Each wheel of our stunt scooter runs on two 608 bearings, pressed against shoulders in its hub. An M8 axle bolt clamps their inner rings. This part sits between those rings, so that the bolt can be tight while the wheel still spins freely.

The shoulders are 9.96 mm apart, give or take 0.02 mm, and the hub's bore between them is 18.5 mm. The inner rings have an 8 mm bore and are 12.5 mm outside. The pair tolerates up to 0.08 mm of difference in spacing. Tightened to 12 N m, the bolt pulls with about 7.5 kN. Two go in every scooter, 40,000 a year, and the bearings are sealed.

Length is what matters here. If the spacer is shorter than the hub's land, the bolt's pull goes through the balls and the wheel drags. At 10 mm, within 0.02 mm either way, it comes out 0 to 0.08 mm longer than the land, which the bearings' end play takes up. Both ends are faced to hold that band.

The outside is 12 mm, just inside the inner rings' 12.5 mm, so it touches nothing that turns and stays over 3 mm clear of the hub's bore. The 8.2 mm bore lets the axle through freely.

That leaves 60 mm² of section. Under 7.5 kN it has about 124 MPa, roughly half of what 6061-T6 can take, so aluminium is enough. It is turned from tube and left bare, because a coating would add to the length.

The part in FreeCAD (millimetres):

```python
"""Inner spacer."""

import FreeCAD as App
import Part
from FreeCAD import Vector

WHEEL_W = 24
BEARING_W = 7
SPACER_D, AXLE_HOLE = 12, 8.2  # for the M8 axle
INNER_SPACER_L = WHEEL_W - 2 * BEARING_W

spacer = Part.makeCylinder(SPACER_D / 2, INNER_SPACER_L)
bore = Part.makeCylinder(AXLE_HOLE / 2, INNER_SPACER_L + 2, Vector(0, 0, -1))

result = spacer.cut(bore)
Part.show(result)
```
